A suction cup on a robot tool must give way by 9 mm when it meets a moulding. This stem carries the cup and slides in a sleeve 23 mm long. From the sleeve's front face, its bore is 9 mm wide to a depth of 21.5 mm and 5 mm wide from there to the rear. A spring of 8.4 mm outside diameter stands on the bore's floor and needs 17.5 mm of length with the stem out. The cup has a stretchy neck with a 3.6 mm hole, 3 mm long, and a 5.2 mm recess beyond it. Its lip lies 29.5 mm ahead of the sleeve, pulls with up to 13 N and takes 6 N sideways. Vacuum comes by a hose barb from the side, with an M5 thread 3.5 mm long and a 7.5 mm sealing washer. Four to a tool makes 1,200 a year.

Brass C360 slides well in the sleeve and turns quickly, and hexagon bar of 14.29 mm gives the barb a flat seat for free. Each flat is 8.2 mm wide and 9.5 mm high, enough for the 7.5 mm washer.

Two diameters guide the stem: a barrel of 8.95 mm at the front and a tail of 4.95 mm through the rear hole. With guides about 23 mm apart, 6 N at the lip puts only 6 × 29.5/23 = 8 N on the tail. The step between them presses on the spring.

The head stands 9 mm ahead of the sleeve and ends the stroke by meeting it. At the rear a groove takes a 4 mm E-clip, which keeps the stem in.

A 2.5 mm hole leads from the nipple to the side port, so no air passes the sliding faces. The nipple's 5.2 mm collar holds the cup.

CAD program (OpenSCAD, mm):

```openscad
// Holder stem. Its z axis points toward the cup, from an origin 2.5 mm behind the sleeve's front face.

$fn = 96;

TAP_DRILL = 4.2;  // M5
POINT = 0.3;  // height of a 118 degree drill point, in diameters
PIN_LEAD = 0.3;
PLUNGE = 9;
HEX_BAR = 14.287;
SLEEVE_FLANGE = 2.5;
SLEEVE_L = 20.5;
HEAD_L = 9.5;
HEAD_Z = SLEEVE_FLANGE + PLUNGE;
BARREL_D = 8.95;
BARREL_END = -1.5;
TAIL_D = 4.95;
TAIL_OVER = 2.5;
ECLIP_D = 4;
ECLIP_GROOVE = 0.75;
NIPPLE_D = 4;
NIPPLE_L = 3;
COLLAR_D = 5.2;
COLLAR_L = 2.5;
AIR_D = 2.5;
BARB_TAP = 5.1;
BARB_DRILL = 7.5;
CUP_Z = HEAD_Z + HEAD_L;
PORT_AT = HEAD_Z + HEAD_L / 2;
STEM_END = -SLEEVE_L - TAIL_OVER;
NIPPLE_TOP = CUP_Z + NIPPLE_L + COLLAR_L;
eps = 0.01;

// A flat-bottomed hole down from the origin.
module bored(d, depth) {
    translate([0, 0, -depth])
        cylinder(d = d, h = depth + eps);
}

// A hole that ends in the drill's point.
module drilled(d, depth) {
    rotate_extrude()
        polygon([[0, -depth - POINT * d], [d / 2, -depth], [d / 2, eps], [0, eps]]);
}

// A hexagon on the z axis with its corners on x.
module hexagon(across, low, high) {
    translate([0, 0, low])
        cylinder(d = across / cos(30), h = high - low, $fn = 6);
}

// A ring groove between the diameters d and far, about the height z.
module groove(d, width, z, far) {
    rotate_extrude()
        translate([d / 2, z - width / 2])
            square([(far - d) / 2, width]);
}

function stem_outline() =
    let (tail = TAIL_D / 2, barrel = BARREL_D / 2, edge = PIN_LEAD)
    [
        [tail - edge, STEM_END],
        [tail, STEM_END + edge],
        [tail, BARREL_END],
        [barrel - edge, BARREL_END],
        [barrel, BARREL_END + edge],
        [barrel, PORT_AT],  // inside the head
    ];

function nipple_outline() =
    let (neck = NIPPLE_D / 2, collar = COLLAR_D / 2)
    [
        [neck, PORT_AT],  // inside the head
        [neck, CUP_Z + NIPPLE_L],
        [collar, CUP_Z + NIPPLE_L],
        [collar, NIPPLE_TOP - 1.5],
        [neck, NIPPLE_TOP],
    ];

module stem() {
    difference() {
        union() {
            hexagon(HEX_BAR, HEAD_Z, CUP_Z);
            rotate_extrude()
                polygon(concat([[0, STEM_END]], stem_outline(), nipple_outline(), [[0, NIPPLE_TOP]]));
        }
        groove(ECLIP_D, ECLIP_GROOVE, -SLEEVE_L - ECLIP_GROOVE / 2, BARREL_D);  // DIN 6799, size 4
        translate([0, 0, NIPPLE_TOP])
            drilled(AIR_D, NIPPLE_TOP - PORT_AT);
        translate([0, HEX_BAR / 2, PORT_AT])
            rotate([-90, 0, 0]) {
                bored(5, BARB_TAP);
                drilled(TAP_DRILL, BARB_DRILL);
            }
    }
}

stem();
```
